- Ends the travel of a robot's vertical spindle by landing on a urethane ring, 22 x 40 x 6 mm. One sits near each end of the spindle.
- Spindle: Ø20, hardened, with four shallow ball grooves along it. It can't be drilled.
- The lower one's place along the spindle is set at assembly, and it also serves as a height reference. The upper one sits under a circlip (DIN 471, 20 x 1.2) in a groove of the spindle.
- The upper one dips through a Ø42.5 hole in a cover while the spindle turns.
- Axial load: 440 N from the drive, plus 75 N of weight. Top speed: 1,150 mm/s.
- It must be removable without pulling it over a damaged surface.
- 2,400 a year.

A hardened spindle that can't be drilled calls for a clamp. A set screw would mark it and could slip into a groove, so the collar is slit on one side, 1.5 mm wide, and drawn together by an M4 screw.

With 4 kN in the screw and friction of 0.12, the two halves hold about 2 × 0.12 × 4 = 1 kN, against 515 N. This should be tested on a grooved spindle.

That covers the drive's steady push, but not a landing at full speed. The 7.6 kg that move carry ½ × 7.6 × 1.15² = 5 J. The drive's nut with its pulley, about 1.3 kg cm² at 361 rad/s, carries some 8 J more, and the motor's rotor about 2 J. A grip of 1 kN slides about 15 mm to take up these 15 J, and over 20 mm if the drive still pushes with its 440 N. The upper collar has the circlip behind it. The lower one has only its grip, so after such a landing it must be set to its height again before it serves as the reference.

The outside is Ø40: it covers the whole urethane ring and passes the Ø42.5 hole with 1.25 mm all round. The screw lies 14.5 mm from the axis, its head in a notch so that it doesn't catch the hole. A thickness of 10 mm leaves 1 mm on each side of that notch. I turn the collar from C45, then drill, tap and slit it; nickel keeps rust off the bare faces.

CAD program (CadQuery, mm):

```python
"""Stop collar."""

import cadquery as cq

LEAD_IN = 0.5  # chamfer on the collar's edges
CLEAR = {3: 3.4, 4: 4.5, 5: 5.5, 6: 6.6}
QUILL_D = 20
COLLAR_D = 40
COLLAR_T = 10
COLLAR_SLIT = 1.5
COLLAR_SCREW_X = 14.5
COLLAR_SEAT_Y = -5
COLLAR_SINK_D = 7.938

collar = (
    cq.Workplane("XY")
    .circle(COLLAR_D / 2)
    .circle(QUILL_D / 2)
    .extrude(COLLAR_T)
    .edges("%CIRCLE")
    .chamfer(LEAD_IN)
)

slit = cq.Workplane("XY").box(COLLAR_D, COLLAR_SLIT, COLLAR_T, centered=(False, True, False))

# the screw's head lies in a notch
notch = (
    cq.Workplane("XZ", origin=(COLLAR_D / 2, COLLAR_SEAT_Y, COLLAR_T / 2))
    .slot2D(2 * (COLLAR_D / 2 - COLLAR_SCREW_X) + COLLAR_SINK_D, COLLAR_SINK_D)
    .extrude(COLLAR_D)
)

seat = cq.Workplane("XZ", origin=(COLLAR_SCREW_X, COLLAR_SEAT_Y, COLLAR_T / 2))
clearance = seat.circle(CLEAR[4] / 2).extrude(COLLAR_SEAT_Y)
thread = seat.circle(4 / 2).extrude(-COLLAR_D)

result = collar.cut(slit).cut(notch).cut(clearance).cut(thread)
```
